Design the cover that holds and shields the camera and video antenna of a 70 g racing drone. It will fall 2 m onto hard floors, often on its nose. Origin at the craft's centre, z from the ground, nose toward −y.

- It rests on four soft mounts at z 31.4, 18.03 mm out on the x and y axes. Each has a 3.0 mm funnel, and a 1.4 mm screw with a 2.5 mm head passes through.
- Camera: it looks 25 degrees up along an axis through y −9.2, z 45.3. The barrel is 8.4 mm across, and its rim lies 0.2 mm behind that point; from 3.2 mm behind the point it is 9.2 mm across. The body, 13.44 wide and 12.36 high, lies 7.5 to 14 mm behind the point, and its connector cover reaches 16.7 mm.
- Antenna: a 4.7 mm sleeve that starts at y 8.7, z 45.1 and rises rearward at 37 degrees. Its lead and 2.7 mm plug must pass inside.
- Keep out of the rotor discs, 22.5 mm in radius at x, y = ±28.3.

12,000 a year. Owners swap the camera without solder.

Falls on the nose call for a skin that gives and springs back, so it is thermoplastic polyurethane, injection moulded. The same stretch holds the camera and antenna without screws.

The hood's wall is about 1.1 mm. A collar round the lens stands 0.6 mm ahead of the barrel's rim and runs down into the front leg, so a blow from a flat surface goes to the mounts and not the glass. Its bore is 0.25 mm under the barrel. Two upright ribs on each cheek pinch the camera's body; the rear ones have a stop above it and a 0.25 mm nib behind it.

The antenna's sleeve is gripped by one saddle above and another further back below, also 0.25 mm tight. Core and cavity can each form one, and the lead passes beneath the stop.

Four legs end in 4.6 mm feet, 1.2 mm thick, with 0.5 mm cones for the funnels. A slide drawn forward forms the face and the collar's bore. The roof has a round vent and two slots.

CAD program (FreeCAD, mm):

```python
"""Canopy."""

import FreeCAD as App
import Part
from FreeCAD import Vector
from math import cos, radians, sin, sqrt, tan

PATTERN = 25.5  # whoop board pattern, turned by 45 degrees
POST_AT = PATTERN / sqrt(2)
DRAFT, SHUT_OFF = 0.8, 3  # SHUT_OFF: the lean of edges along which a mould's parts close on each other
SPIGOT_D, SPIGOT_H = 3, 0.5  # cone under each canopy foot, centred in the soft mount's funnel
CAMERA_TILT, LENS_Y, LENS_Z = 25, -9.2, 45.3
CAMERA_W = 13.44
CAMERA_H = 12.36
LENS_D = 8.4
CAMERA_BODY = (7.5, 14)
FOOT_Z, LEG_T, FOOT_R, SCREW_CLEAR_D = 31.4, 1.2, 2.3, 1.5
FOOT_TOP = FOOT_Z + LEG_T
LEG_REACH = POST_AT + FOOT_R
GRIP = 0.25  # the canopy's bores are this much under the lens barrel and the antenna
HOOD_WALL, HOOD_SKIRT = 1.1, -13
HOOD_ACROSS = (0, 0.28, 0.55, 0.78, 0.93, 1)
HOOD = [(1.6, 7.5, (7.7, 7.4, 7.1, 6.6, 5.5, 3.6)), (3.6, 7.9, (8.5, 8.2, 8.1, 7.6, 6.5, 4.6)), (6, 8.3, (9.4, 9.3, 9.2, 8.7, 7.7, 5.7)),
        (9, 8.5, (10.7, 10.6, 10.4, 9.7, 8.5, 6.3)), (12, 8.6, (11.9, 11.7, 11.0, 9.8, 8.2, 5.8)), (15, 8.7, (12.0, 11.7, 10.7, 9.0, 7.0, 4.2)),
        (18, 8.8, (10.8, 10.5, 9.5, 7.6, 5.2, 2.2)), (21, 8.9, (8.7, 8.5, 7.7, 5.9, 3.3, 0.2))]
BROW = [(0, 0), (0.4, 0.12), (0.75, 0.33), (1, 0.62), (1.1, 0.95)]  # ahead of the first row, and inside it
COLLAR_FRONT, FACE_BACK, COLLAR_OUTER_R, COLLAR_ROUND = -0.4, 3.2, 5.4, 0.6
CHIN, FRONT_LEG_HALF, FRONT_LEG_BACK = (-5, -9), 3.3, 1  # between those two heights the face thins into the front leg
LENS_MOUTH_R, LENS_MOUTH_DEPTH, LENS_LIP_BACK = 4.6, 0.5, 1.1  # under the lens the collar grips only by a lip, so that the slide draws out level
ARM_BEVEL = 4
WAIST_NOTCH = [(5.5, 1.3), (7.2, 3.3), (8.4, 6), (9, 6), (9, -2.6), (7.2, -2.3), (5.5, 0.6)]
UNDER_ARM = [(9, -4.4), (5.8, -4.9), (5.2, -6.4), (2.8, -9.6), (0, -9.6)]
FORK_FRONT, FORK_REAR, CHEEK_BOTTOM, SIDE_LEG_X, SIDE_LEG_R = -3.2, 5.1, 35.5, 8.3, 5.5
BACK_TOP, BACK_FOOT = (11.3, 47.2), (15.1, FOOT_TOP)  # y, z on the rear leg's outer face
REAR_WINDOW = [(12, 5), (7.8, 5), (6.5, 8), (5.8, 12), (3.9, 15.2), (2.1, 18.6), (2.1, 22), (12, 22)]  # in plan, between a cheek and the rear leg
ROOF_VENT, ROOF_SLOT = (3.1, 4), (4.9, -0.2, 3.2, 1.7)  # y, d; x, y, length, width
FLUTE = [(-7.4, 4, 1.7, 50.7), (-5.8, 3.8, 2, 50.5), (-4, 3.4, 2.5, 50.2), (-2.2, 4, 2.1, 50), (-0.3, 4.9, 1.5, 50)]
FLUTE_H = 1.4
GRIP_RIB_AT, GRIP_RIB_W, GRIP_RIB_FOOT, TOP_STOP_X, NIB = (0.6, 3.2), 1, 37.5, 4.6, 0.25
ANTENNA_RISE, ANTENNA_ROOT = 37, (8.7, 45.1)
ANTENNA_D = 4.7
SOCKET_D, SOCKET_BELOW = 6.4, 0.7
SOCKET_FRONT, SOCKET_STOP, SADDLES_MEET = 6, 7.3, 9.7
XY = App.Placement()
XZ = App.Placement(Vector(0, 0, 0), App.Rotation(Vector(1, 0, 0), 90))  # faces -y
YZ = App.Placement(Vector(0, 0, 0), App.Rotation(Vector(1, 1, 1), 120))  # faces +x
CAMERA_FACE = App.Placement(Vector(0, LENS_Y, LENS_Z), App.Rotation(Vector(1, 0, 0), 90 - CAMERA_TILT))
ANTENNA_SEAT = App.Placement(Vector(0, *ANTENNA_ROOT), App.Rotation(Vector(1, 0, 0), ANTENNA_RISE - 90))
POSTS = [(POST_AT, 0), (0, POST_AT), (-POST_AT, 0), (0, -POST_AT)]


def offset(plane, by):
    """A plane moved along its normal."""
    return plane * App.Placement(Vector(0, 0, by), App.Rotation())


def placed(shape, plane):
    return shape.transformed(plane.toMatrix())


def mirrored(shape):
    """The same shape on the other side of the canopy."""
    return shape.mirror(Vector(0, 0, 0), Vector(1, 0, 0))


def both_ways(face, way):
    """A face extruded by a vector and by its opposite."""
    return face.translated(way * -1).extrude(way * 2)


def split(shape, plane, top=True):
    """What lies on the side that a plane faces, or on the other one."""
    half_space = placed(Part.makeBox(200, 200, 100, Vector(-100, -100, 0)), plane)
    return shape.common(half_space) if top else shape.cut(half_space)


def both_sides(half):
    """A closed outline from its half at +x."""
    return [*half, *((-x, y) for x, y in reversed(half) if x)]


def neighbours(points):
    """Each corner of a closed outline, between the one before and the one after."""
    return zip([points[-1], *points[:-1]], points, [*points[1:], points[0]])


def contour(points, rounded={}):
    """A closed wire through the points; rounded gives the radius of each round corner."""
    corners = []
    for before, corner, after in neighbours(points):
        at = Vector(*corner)
        if corner not in rounded:
            corners.append((at, [], at))
            continue
        radius = rounded[corner]
        a, b = (Vector(*before) - at).normalize(), (Vector(*after) - at).normalize()
        half = a.getAngle(b) / 2
        start, end = at + a * (radius / tan(half)), at + b * (radius / tan(half))
        middle = at + (a + b).normalize() * (radius / sin(half) - radius)
        corners.append((start, [Part.Arc(start, middle, end).toShape()], end))
    edges = []
    for (_, arc, end), (start, _, _) in zip(corners, [*corners[1:], corners[0]]):
        edges += [*arc, Part.LineSegment(end, start).toShape()]
    return Part.Wire(edges)


def outline(points, plane=XY, rounded={}):
    """A flat face on a plane."""
    return Part.Face(placed(contour(points, rounded), plane))


def grow(points, rounded, by):
    """The corners and radii of an outline that lies outside another one by that much."""
    turning = sum(a[0] * b[1] - b[0] * a[1] for a, b in zip(points, [*points[1:], points[0]]))
    out = by if turning > 0 else -by
    grown, radii = [], {}
    for before, corner, after in neighbours(points):
        at = Vector(*corner)
        a, b = (at - Vector(*before)).normalize(), (Vector(*after) - at).normalize()
        share = out / (1 + a.dot(b))
        moved = (at.x + (a.y + b.y) * share, at.y - (a.x + b.x) * share)
        grown.append(moved)
        if corner in rounded:
            convex = (a.x * b.y - a.y * b.x) * out > 0
            radii[moved] = rounded[corner] + (by if convex else -by)
    return grown, radii


def flared(points, rounded, plane, way, lean):
    """An outline extruded by a vector, that widens by an angle."""
    far = contour(*grow(points, rounded, way.Length * tan(radians(lean))))
    return Part.makeLoft([placed(contour(points, rounded), plane), placed(far, plane).translated(way)], True, True)


def loft(sections):
    return Part.makeLoft(sections, True, False, False, 8)


def spline(points, start, end):
    """A cubic spline that passes the points at the parameters 0, 1, 2 and so on, with given derivatives at its ends."""
    slopes = [start, *(b - a for a, b in zip(points, points[1:])), end]
    bends = [b - a for a, b in zip(slopes, slopes[1:])]
    weights = [2.0, *[4.0] * (len(points) - 2), 2.0]
    for i in range(1, len(points)):
        bends[i] = bends[i] - bends[i - 1] * (1 / weights[i - 1])
        weights[i] -= 1 / weights[i - 1]
    bends[-1] = bends[-1] * (1 / weights[-1])
    for i in reversed(range(len(points) - 1)):
        bends[i] = (bends[i] - bends[i + 1]) * (1 / weights[i])
    inner = [point - bend for point, bend in zip(points[1:-1], bends[1:-1])]
    poles = [points[0], points[0] + start * (1 / 3), *inner, points[-1] - end * (1 / 3), points[-1]]
    curve = Part.BSplineCurve()
    curve.buildFromPolesMultsKnots(poles, [4, *[1] * (len(points) - 2), 4], [float(i) for i in range(len(points))], False, 3)
    return curve.toShape()


def hood_section(depth, half, heights, inset):
    """An arch parallel to the face: the crown from shoulder to shoulder, on two cheeks that spread by the draft."""
    lean = tan(radians(DRAFT))
    crown = [Vector(*p) for p in both_sides([(share * (half - inset), v - inset * (1.15 - 0.8 * share ** 3)) for share, v in zip(HOOD_ACROSS, heights)][::-1])]
    skirt = half - inset + (crown[0].y - HOOD_SKIRT) * lean
    arch = spline(crown, Vector(-lean, 1, 0) * 2, Vector(-lean, -1, 0) * 2)
    cheeks = Part.makePolygon([crown[-1], Vector(-skirt, HOOD_SKIRT, 0), Vector(skirt, HOOD_SKIRT, 0), crown[0]])
    return placed(Part.Wire([arch, *cheeks.Edges]), offset(CAMERA_FACE, -depth))


def hood_body(wall=0):
    """The hood's skin from the brow to the nape, or the room inside a wall of it."""
    return loft([hood_section(*row, wall) for row in HOOD])


def brow():
    """The hood's front, rolled over into the face."""
    depth, half, heights = HOOD[0]
    return loft([hood_section(depth - ahead, half, heights, inset) for ahead, inset in BROW])


def flutes(wall=0):
    """The two scoops in the roof, or the swelling that they make in its ceiling."""
    sections = []
    for y, x, half, floor in FLUTE:
        ellipse = Part.Ellipse(Vector(x, floor + FLUTE_H, 0), half + wall, FLUTE_H + wall)
        sections.append(placed(Part.Wire([ellipse.toShape()]), offset(XZ, -y)))
    scoop = loft(sections)
    return [scoop, mirrored(scoop)]


def on_face(height, depth):
    """The y and z of a place that deep behind the lens and that high over its axis."""
    place = CAMERA_FACE.multVec(Vector(0, height, -depth))
    return place.y, place.z


def face_y(z, depth):
    return LENS_Y + (z - LENS_Z) * tan(radians(CAMERA_TILT)) + depth / cos(radians(CAMERA_TILT))


def back_y(z, depth=0):
    """The outer face of the canopy's rear leg, or a plane that deep under it."""
    slope = (BACK_FOOT[0] - BACK_TOP[0]) / (BACK_TOP[1] - BACK_FOOT[1])
    return BACK_TOP[0] + (BACK_TOP[1] - z) * slope - depth * sqrt(1 + slope ** 2)


def tent(inside):
    """The side view of the canopy's two sloping legs with their feet, or of the room under them and behind the face."""
    foot, top = FOOT_Z if inside else FOOT_TOP, LENS_Z + 15
    front, back = (FRONT_LEG_BACK, LEG_T) if inside else (COLLAR_FRONT, 0)
    face = [on_face(CHIN[1], front), on_face(CHIN[0], FACE_BACK), (face_y(top, FACE_BACK), top)] if inside else [(face_y(top, front), top)]
    bends = [(face_y(foot, front), foot), (back_y(foot, back), foot)]
    side = [(-LEG_REACH - 1, FOOT_Z - 1), (-LEG_REACH - 1, foot), bends[0], *face, (back_y(top, back), top), bends[1], (LEG_REACH + 1, foot), (LEG_REACH + 1, FOOT_Z - 1)]
    return outline(side, YZ, {bend: 1.5 for bend in bends})


def side_leg_profile(wall=0):
    """What lies under the top of the two side legs, or under a wall of them: level at the feet, then curving up to the cheeks."""
    x, z = SIDE_LEG_X - wall, FOOT_TOP - wall
    front = both_sides([(x, FOOT_TOP + SIDE_LEG_R + 0.2), (x, z), (LEG_REACH + 1, z), (LEG_REACH + 1, FOOT_Z - 1)])
    return outline(front, XZ, {(x, z): SIDE_LEG_R + wall, (-x, z): SIDE_LEG_R + wall})


def rear_windows():
    rounded = {REAR_WINDOW[1]: 2, **{corner: 6 for corner in REAR_WINDOW[2:5]}}
    window = flared(REAR_WINDOW, rounded, offset(XY, FOOT_Z), Vector(0, 0, 22), SHUT_OFF)
    return [window, mirrored(window)]


def across_socket(y, lean):
    """An upright plane that faces the tail, and leans forward by that angle."""
    return App.Placement(Vector(0, y, ANTENNA_ROOT[1]), App.Rotation(Vector(0, 0, 1), Vector(0, 1, tan(radians(lean)))))


def antenna_trough(r, reach, below, length):
    """A half round along the antenna, with sides that spread as far as reach across its seat."""
    arc = Part.Arc(Vector(-r, 0, 0), Vector(0, -r if reach > 0 else r, 0), Vector(r, 0, 0)).toShape()
    sides = Part.makePolygon([Vector(r, 0, 0), Vector(r + 0.3, reach, 0), Vector(-r - 0.3, reach, 0), Vector(-r, 0, 0)])
    trough = Part.Face(Part.Wire([arc, *sides.Edges])).extrude(Vector(0, 0, length))
    return placed(trough, offset(ANTENNA_SEAT, -below))


def sleeve_room(way):
    """The room for the antenna's sleeve: behind where the saddles meet it is open upward (way 1), and ahead of there downward (way -1)."""
    trough = antenna_trough((ANTENNA_D - GRIP) / 2, -way * SOCKET_D, SOCKET_D / 2, 2 * SOCKET_D)
    trough = split(trough, across_socket(SADDLES_MEET, SHUT_OFF), way > 0)
    if way < 0:
        trough = split(trough, across_socket(SOCKET_STOP, -DRAFT))
    return trough


def hood_fittings():
    """What hangs inside the hood: the block of the antenna's socket, and the ribs that hold the camera."""
    socket = antenna_trough(SOCKET_D / 2, -2 * SOCKET_D, SOCKET_BELOW, 1.5 * SOCKET_D)
    socket = split(socket, across_socket(SOCKET_FRONT, SHUT_OFF))
    stop = Part.makeBox(SIDE_LEG_X - TOP_STOP_X, GRIP_RIB_W, 20, Vector(TOP_STOP_X, GRIP_RIB_AT[1] - GRIP_RIB_W / 2, CHEEK_BOTTOM))
    stop = split(stop, CAMERA_FACE * App.Placement(Vector(0, CAMERA_H / 2, 0), App.Rotation(Vector(1, 0, 0), -90)))
    half_rib = Vector(0, GRIP_RIB_W / 2, 0)
    nib = outline([(SIDE_LEG_X, CHEEK_BOTTOM - 0.5), (CAMERA_W / 2 - NIB, GRIP_RIB_FOOT), (CAMERA_W / 2 - NIB, LENS_Z), (SIDE_LEG_X, LENS_Z)], offset(XZ, -GRIP_RIB_AT[1]))
    nib = split(both_ways(nib, half_rib), offset(CAMERA_FACE, -CAMERA_BODY[1]), False)
    fittings = [stop, nib]
    for y in GRIP_RIB_AT:
        rib = outline([(SIDE_LEG_X, CHEEK_BOTTOM - 0.5), (CAMERA_W / 2, GRIP_RIB_FOOT), (CAMERA_W / 2 - GRIP, LENS_Z + 10), (SIDE_LEG_X, LENS_Z + 10)], offset(XZ, -y))
        fittings.append(both_ways(rib, half_rib))
    return socket.fuse([*fittings, *(mirrored(fitting) for fitting in fittings)]).removeSplitter()


def canopy_room():
    """All that lies inside the hood and under the legs and the cheeks."""
    jaw = on_face(UNDER_ARM[0][1], FACE_BACK)
    under_cheeks = outline([(-LEG_REACH, FOOT_Z - 1), (-LEG_REACH, jaw[1]), jaw, (FORK_FRONT, CHEEK_BOTTOM), (FORK_FRONT, FOOT_Z - 1)], YZ)
    between_cheeks = outline(both_sides([(SIDE_LEG_X + 1.3, FOOT_Z - 1), (SIDE_LEG_X, LENS_Z)]), XZ)
    under_cheeks = both_ways(under_cheeks, Vector(12, 0, 0)).common(both_ways(between_cheeks, Vector(0, LEG_REACH, 0)))
    room = hood_body(HOOD_WALL)
    for swelling in flutes(HOOD_WALL - 0.2):
        room = room.cut(swelling)
    room = room.fuse(both_ways(side_leg_profile(LEG_T), Vector(0, LEG_REACH + 1, 0)))
    room = room.fuse(under_cheeks)
    room = room.fuse(Part.makeBox(12, 10, 11, Vector(-6, BACK_FOOT[0] - 5, FOOT_Z)))  # under the rear leg
    room = room.common(both_ways(tent(True), Vector(LEG_REACH + 1, 0, 0)))
    room = room.cut(hood_fittings())
    room = room.fuse(sleeve_room(-1))
    # behind the lip under the lens
    lip, top = on_face(-(LENS_D - GRIP) / 2, LENS_LIP_BACK), on_face(1, FACE_BACK)
    behind_lip = outline([lip, top, (top[0], CHEEK_BOTTOM), (lip[0] - 0.1, CHEEK_BOTTOM)], YZ)
    return room.fuse(both_ways(behind_lip, Vector(LENS_D / 2, 0, 0))).removeSplitter()


def canopy_hood():
    """The solid hood with its X-shaped face, its fluted roof and the rear leg."""
    plane = offset(CAMERA_FACE, -FACE_BACK)
    waist = flared(WAIST_NOTCH, {WAIST_NOTCH[1]: 3, WAIST_NOTCH[-2]: 1}, plane, Vector(0, -FACE_BACK - 0.5, 0), ARM_BEVEL)
    jaw = flared([*UNDER_ARM, (0, HOOD_SKIRT - 1), (UNDER_ARM[0][0], HOOD_SKIRT - 1)], {corner: 1.2 for corner in UNDER_ARM[1:3]},
                 plane, CAMERA_FACE.Rotation.multVec(Vector(0, 0, FACE_BACK)), ARM_BEVEL)
    hood = hood_body().fuse(brow())
    for notch in [*flutes(), waist, mirrored(waist), jaw, mirrored(jaw)]:
        hood = hood.cut(notch)
    half = POST_AT + 0.6 - BACK_FOOT[0]
    hood = hood.fuse(Part.makeBox(12, 2 * half, 11, Vector(-6, BACK_FOOT[0] - half, FOOT_Z)))  # rear leg
    return hood.common(both_ways(tent(False), Vector(12, 0, 0)))


def lens_collar():
    """The ring round the lens stands proud of the face, and runs down into the front leg and its foot."""
    bend = face_y(FOOT_TOP, COLLAR_FRONT)
    foot = outline(both_sides([(FOOT_R, bend + 0.7), (FRONT_LEG_HALF - 0.4, bend), (FOOT_R - 0.1, -POST_AT - 0.6)]), offset(XY, FOOT_Z))
    foot = foot.extrude(Vector(0, 0, 3)).common(both_ways(tent(False), Vector(12, 0, 0)))
    ring, neck = (COLLAR_OUTER_R * cos(radians(20)), -COLLAR_OUTER_R * sin(radians(20))), (FRONT_LEG_HALF, CHIN[1])
    arc = Part.Arc(Vector(ring[0], ring[1], 0), Vector(0, COLLAR_OUTER_R, 0), Vector(-ring[0], ring[1], 0)).toShape()
    sides = []
    for way in (1, -1):
        side = Part.BSplineCurve()
        side.interpolate(Points=[Vector(way * ring[0], ring[1], 0), Vector(way * neck[0], neck[1], 0), Vector(way * (FRONT_LEG_HALF - 0.2), -17, 0)],
                         InitialTangent=Vector(-way * sin(radians(20)), -cos(radians(20)), 0), FinalTangent=Vector(0, -1, 0))
        sides.append(side.toShape())
    bottom = Part.LineSegment(Vector(0.2 - FRONT_LEG_HALF, -17, 0), Vector(FRONT_LEG_HALF - 0.2, -17, 0)).toShape()
    collar = Part.Face(Part.Wire([arc, sides[1], bottom, sides[0]]))
    collar = collar.translated(Vector(0, 0, -COLLAR_FRONT)).extrude(Vector(0, 0, COLLAR_FRONT - FACE_BACK))
    # the front edges, but for the one at the bottom
    rim = [e for e in collar.Edges if e.CenterOfMass.z > -COLLAR_FRONT - 0.01 and e.CenterOfMass.y > -16.9]
    collar = placed(collar.makeFillet(COLLAR_ROUND, rim), CAMERA_FACE)
    return split(collar, offset(XY, FOOT_Z)).fuse(foot)


def make_canopy():
    root = SIDE_LEG_X + 0.6
    plan = offset(XY, FOOT_Z)
    fork = outline([(6, FORK_FRONT), (root + 0.8, FORK_FRONT), (13, -2.3), (POST_AT, 0.1 - FOOT_R), (POST_AT, FOOT_R - 0.1), (13, 2.9), (root, FORK_REAR), (6, FORK_REAR)], plan)
    window = [(root + 0.5, -1.3), (15.6, -0.6), (15.6, 0.6), (root + 0.5, 1)]
    window = outline(window, plan, {corner: 0.5 for corner in window})
    fork = fork.extrude(Vector(0, 0, 10)).cut(window.extrude(Vector(0, 0, 10)))
    side_leg = both_ways(side_leg_profile(), Vector(0, 6, 0)).common(fork)

    canopy = canopy_hood().fuse(lens_collar())
    canopy = canopy.fuse([side_leg, mirrored(side_leg)])
    canopy = split(canopy, plan)
    for window in rear_windows():
        canopy = canopy.cut(window)
    canopy = canopy.cut(canopy_room())

    feet, screws = [], []
    for x, y in POSTS:
        feet.append(Part.makeCylinder(FOOT_R, LEG_T, Vector(x, y, FOOT_Z)))
        feet.append(Part.makeCone(SPIGOT_D / 2 - SPIGOT_H, SPIGOT_D / 2, SPIGOT_H, Vector(x, y, FOOT_Z - SPIGOT_H)))
        screws.append(Part.makeCylinder(SCREW_CLEAR_D / 2, 2 * LEG_T, Vector(x, y, FOOT_Z - LEG_T)))
    canopy = canopy.fuse(feet).removeSplitter().cut(screws)

    barrel = Part.makeCylinder((LENS_D - GRIP) / 2, FACE_BACK - COLLAR_FRONT, Vector(0, 0, -FACE_BACK))
    canopy = canopy.cut(placed(barrel, CAMERA_FACE))  # grips the lens barrel
    mouth = Part.makeCone((LENS_D - GRIP) / 2, LENS_MOUTH_R, LENS_MOUTH_DEPTH - COLLAR_FRONT, Vector(0, 0, -LENS_MOUTH_DEPTH))
    canopy = canopy.cut(placed(mouth, CAMERA_FACE))
    canopy = canopy.cut(sleeve_room(1))

    roof = BACK_TOP[1] + 6
    vent = Part.makeCylinder(ROOF_VENT[1] / 2, 5, Vector(0, ROOF_VENT[0], roof - 5))
    x, y, length, width = ROOF_SLOT
    slot = [(x - length / 2, y - width / 2), (x + length / 2, y - width / 2), (x + length / 2, y + width / 2), (x - length / 2, y + width / 2)]
    slot = outline(slot, offset(XY, roof - 5), {corner: 0.3 for corner in slot}).extrude(Vector(0, 0, 5))
    return canopy.cut([vent, slot, mirrored(slot)]).removeSplitter()


result = make_canopy()
Part.show(result)
```
